This is the face of a small wooden classroom car that pupils press together. Sizes are in mm from the middle of its lower edge.
- Side panels, 2 thick, centred at ±28: each brings three tabs, 12 long and 2 deep, at heights 11.5, 36 and 60.5.
- Floor, 2 thick: two tabs, 10 long and 2 deep, at ±6.1 and height 4.
- An upright skid, 2 thick, stands behind the middle up to height 7.2 and must not slide out forward.
- A controller stands 4 behind, and the 6 x 6 housings of its buttons end 0.7 behind. Pupils see its 17 x 18 display (centre at height 50.5), press buttons at ±20, height 51, and touch a 9 x 5 pad at height 65.
- Two 10 mm lamps look out at ±18.5, height 13.5.
- The tyres' inner faces turn at ±33.
- A hand may push an upper corner back with 30 N, 19 from the middle.
- It should look like a car's front. 5,000 a year, used indoors.

Everything here is an opening in a flat sheet, so I laser-cut it from 2 mm plywood, which also leaves the tabs flush.

The panel is 62 x 72 mm. That leaves 1.9 mm of wood outside the side slots and 2 mm of air to the tyres. Slots are 0.1 mm shorter than their tabs for grip and 0.2 mm wider than the sheet, since its thickness varies. The two floor slots leave a 2.3 mm web in the middle, which shuts the skid in.

A 45 x 16.5 mm window bares both buttons. A 21 mm notch from there to the top edge clears the display and lets a finger reach the touch pad. The notch leaves two corner flaps, 18.5 mm high. A 30 N push acts 8.25 mm inside the side panel: 248 N·mm on the full flap's 12.3 mm³ is 20 MPa. The tab slot next to it leaves only 6.6 mm of that height, or 4.4 mm³, which makes 56 MPa. Thin birch plywood bears little more than that along its face grain, and far less across it, so the face grain must run from side to side, and this corner needs a test.

The lamp holes are 10.5 mm. Eight slits, 1.8 x 10 mm, make the grille between them.

CAD program (FreeCAD, mm):

```python
"""Front panel."""

import FreeCAD as App
import Part
from FreeCAD import Vector

SHEET = 2  # panels are cut free, without snap-out bridges
BODY_W = 62
BODY_H = 72
INSIDE_W = 54
TAB_L, TAB_PITCH = 12, 24.5
FLOOR_UP, FLOOR_TAB_L = 3, 10
TAB_GRIP = 0.1  # a slot is this much shorter than its tab, as set on a test comb for each batch of sheet
SLOT_PLAY = 0.2  # and this much wider, since the sheet's thickness varies
WINDOW_W, WINDOW_H, WINDOW_UP, NOTCH_W = 45, 16.5, 37, 21  # the button housings overlap only the lowest 0.5 of the two flaps above the window, 0.7 behind them
LAMP_PITCH, LAMP_UP, LAMP_HOLE = 37, 13.5, 10.5
SLITS, SLIT_PITCH, SLIT_W, SLIT_H, GRILLE_UP = 8, 3, 1.8, 10, 15.5
FLOOR_TAB_PITCH = FLOOR_TAB_L + SHEET + SLOT_PLAY  # the nose skid passes between the tabs


def block(width, height, x, bottom):
    """Block as thick as the sheet, centred on x and standing on bottom."""
    return Part.makeBox(width, height, SHEET, Vector(x - width / 2, bottom, 0))


def end_panel():
    """Front and rear panel alike: three slots up each side, two for the floor."""
    slots = []
    slot_l = TAB_L - TAB_GRIP
    slot_w = SHEET + SLOT_PLAY
    for side in (-1, 1):
        for row in (-1, 0, 1):
            y = BODY_H / 2 + row * TAB_PITCH
            slots.append(block(slot_w, slot_l, side * (INSIDE_W + SHEET) / 2, y - slot_l / 2))
        slots.append(block(FLOOR_TAB_L - TAB_GRIP, slot_w, side * FLOOR_TAB_PITCH / 2,
                           FLOOR_UP + SHEET / 2 - slot_w / 2))
    return block(BODY_W, BODY_H, 0, 0).cut(slots)


window = block(WINDOW_W, WINDOW_H, 0, WINDOW_UP).fuse(block(NOTCH_W, BODY_H, 0, WINDOW_UP))
openings = [window.removeSplitter()]
for side in (-1, 1):
    openings.append(Part.makeCylinder(LAMP_HOLE / 2, SHEET, Vector(side * LAMP_PITCH / 2, LAMP_UP, 0)))
for i in range(SLITS):
    x = (i - (SLITS - 1) / 2) * SLIT_PITCH
    openings.append(block(SLIT_W, SLIT_H, x, GRILLE_UP - SLIT_H / 2))

result = end_panel().cut(openings).removeSplitter()
Part.show(result)
```
